- Carries a servo motor's rotor and drives a pulley or coupling at up to 6,000 rpm.
- Datum: the motor's mounting face; positions run rearward.
- Drive end: 19 k6 from -28 to 0, key 6 x 6 x 22, M6 centre thread; the pulley bears on a shoulder at 0.
- Lip seal for 25 mm, from 2 to 7.
- Bearings: bore 25 from 12 to 24, which locates the shaft both ways; bore 17 from 142 to 154.
- Rotor core: bore 28, from 52 to 115, with a 4 mm end disc on each side and a 4 x 4 x 56 key.
- Feedback hubs: bore 12, from 162 to 200, with a 4 mm key and an M10 x 0.75 lock nut.
- Loads: 27 Nm, 600 N across at -14, 200 N along.
- Quantity: 3,000 a year.

The diameters fall away from the middle toward both ends, so each part slides on from its own side. I turn the shaft from C45, which can be hardened locally under the seal and then ground.

The seal's track is 24.95 mm, just small enough for the 25 mm bearing to pass over it. That bearing sits between a 31 mm neck and a circlip in a 23.9 mm groove, so thrust is held both ways.

The core's seat is 28.04 mm and knurled for grip, and its key carries the peaks. The neck's rear end, at 48, stops the first disc.

The drive keyway is the weakest place. It is 3.5 mm deep, and taken as a 15.5 mm round bar it sees 37 MPa of shear at 27 Nm. All keyways lie in one line, so one milling set-up cuts them.

CAD program (OpenSCAD, mm):

```openscad
// Shaft. The seal's track is hardened and ground. The seat of the core and the discs has a straight knurl; drawn smooth

$fn = 96;
eps = 0.01;

FRONT_BEARING = [25, 47, 32, 12];
FRONT_BEARING_AT = 12;
REAR_BEARING = [17, 40, 24.4, 12];
REAR_BEARING_AT = 142;
CAP_AT = FRONT_BEARING_AT + FRONT_BEARING[3];
SHEET = 0.35;
SHEETS = 180;
STACK_AT = 52;
STACK_L = SHEET * SHEETS;
CORE_BORE = 28;
CORE_KEY = [4, 56];
CORE_KEY_DEPTH = 2.5;
DISC_T = 4;
END_D = 19;
END_L = 28;
KEY = [6, 22];
KEY_DEPTH = 3.5;
KEY_AT = -14;
CENTRE_M = 6;
CENTRE_DEPTH = 21;
CENTRE_THREAD = 16;
CENTRE_SINK = 9;
SHOULDER_D = 24.95;  // the pulley bears on it and the lip seal runs on it; the bearing passes over it
CLIP_GROOVE_D = 23.9;
CLIP_GROOVE_W = 1.3;
NECK_D = 31;
WAIST_D = 22;
TAIL_D = 12;
TAIL_AT = 162;
NUT_M = 10;
SHAFT_END = 209;
TAIL_KEY = [4, 32];
TAIL_KEY_DEPTH = 2.5;
TAIL_KEY_AT = 180;
TAB_SLOT = [4, 14];  // runs out at the tail, for the tongue of the tab washer
TAB_SLOT_AT = 207;
PRESS = 0.04;
BEARING_FIT = 0.012;
SLIP = 0.03;
HUB_FLANGE = 1.5;
POSITION_RING = [30, 36, 5];
POSITION_RING_AT = 193.5;
NUT_WASHER_AT = POSITION_RING_AT + POSITION_RING[2] + HUB_FLANGE;
TAP_DRILL = 5;

CORE_FROM = STACK_AT - DISC_T;
CORE_TO = STACK_AT + STACK_L + DISC_T;
CLIP_GROOVE = [FRONT_BEARING_AT - CLIP_GROOVE_W, FRONT_BEARING_AT];
THREAD_FROM = NUT_WASHER_AT - 0.5;
TAIL_KEY_FLOOR = TAIL_D / 2 - TAIL_KEY_DEPTH;
CORE_KEY_FLOOR = CORE_BORE / 2 - CORE_KEY_DEPTH;
STACK_MIDDLE = STACK_AT + STACK_L / 2;
THREAD_RELIEF = [NUT_M - 1.6, 2];  // diameter, width

// Each step: diameter, end, chamfer
FRONT_STEPS = [
    [END_D + BEARING_FIT, 0, 0.6],
    [FRONT_BEARING[0] + BEARING_FIT, CAP_AT, 0.5],
    [NECK_D, CORE_FROM, 0.5]
];
REAR_STEPS = [
    [NUT_M, THREAD_FROM, 0.8],
    [TAIL_D - SLIP, TAIL_AT, 0.5],
    [REAR_BEARING[0] + BEARING_FIT, REAR_BEARING_AT, 0.6],
    [WAIST_D, round(CORE_TO + 3), 0.4],
    [CORE_BORE + PRESS, CORE_FROM, 0.8]
];

function lean(height, angle) = height * tan(angle);

function reversed(list) = [for (i = [len(list) - 1 : -1 : 0]) list[i]];

// A stepped shaft's line of (radius, z), from its end at start.
function stepped(start, steps) =
    let (way = sign(steps[0][1] - start))
    [for (i = [0 : len(steps) - 1])
        let (
            r = steps[i][0] / 2,
            from = i == 0 ? start : steps[i - 1][1],
            end = steps[i][1],
            lead = steps[i][2]
        )
        each [[r - lead, from], [r, from + way * lead], [r, end]]];

// What the lathe takes off outside a diameter, as half a section.
module outside_of(diameter, from, to) {
    translate([diameter / 2, from])
        square([NECK_D, to - from]);
}

// Half the tapped centre hole, up from y = 0, with its countersink and the drill's point; the thread stands at its major diameter.
module centre_hole() {
    r = TAP_DRILL / 2;
    thread_r = CENTRE_M / 2;
    sink_r = CENTRE_SINK / 2;
    tip = CENTRE_DEPTH + lean(r, 31);
    polygon([
        [-eps, -eps],
        [sink_r, -eps],
        [sink_r, 0],
        [thread_r, (sink_r - thread_r) / tan(30)],
        [thread_r, CENTRE_THREAD],
        [r, CENTRE_THREAD],
        [r, CENTRE_DEPTH],
        [0, tip],
        [-eps, tip]
    ]);
}

// A round-ended keyway along z, open towards +x.
module keyway(size, at, floor) {
    width = size[0];
    length = size[1];
    translate([floor, 0, at])
        rotate([90, 0, 90])
            linear_extrude(width)
                hull()
                    for (side = [-1, 1])
                        translate([0, side * (length - width) / 2])
                            circle(d = width);
}

module shaft() {
    difference() {
        rotate_extrude()
            difference() {
                polygon(concat(
                    [[0, -END_L]],
                    stepped(-END_L, FRONT_STEPS),
                    reversed(stepped(SHAFT_END, REAR_STEPS)),
                    [[0, SHAFT_END]]
                ));
                outside_of(SHOULDER_D, 0, CLIP_GROOVE[0] + eps);
                outside_of(CLIP_GROOVE_D, CLIP_GROOVE[0], CLIP_GROOVE[1]);
                outside_of(THREAD_RELIEF[0], THREAD_FROM, THREAD_FROM + THREAD_RELIEF[1]);
                translate([0, -END_L])
                    centre_hole();
            }
        keyway(KEY, KEY_AT, END_D / 2 - KEY_DEPTH);
        keyway(CORE_KEY, STACK_MIDDLE, CORE_KEY_FLOOR);
        keyway(TAIL_KEY, TAIL_KEY_AT, TAIL_KEY_FLOOR);
        keyway(TAB_SLOT, TAB_SLOT_AT, TAIL_KEY_FLOOR);
    }
}

shaft();
```
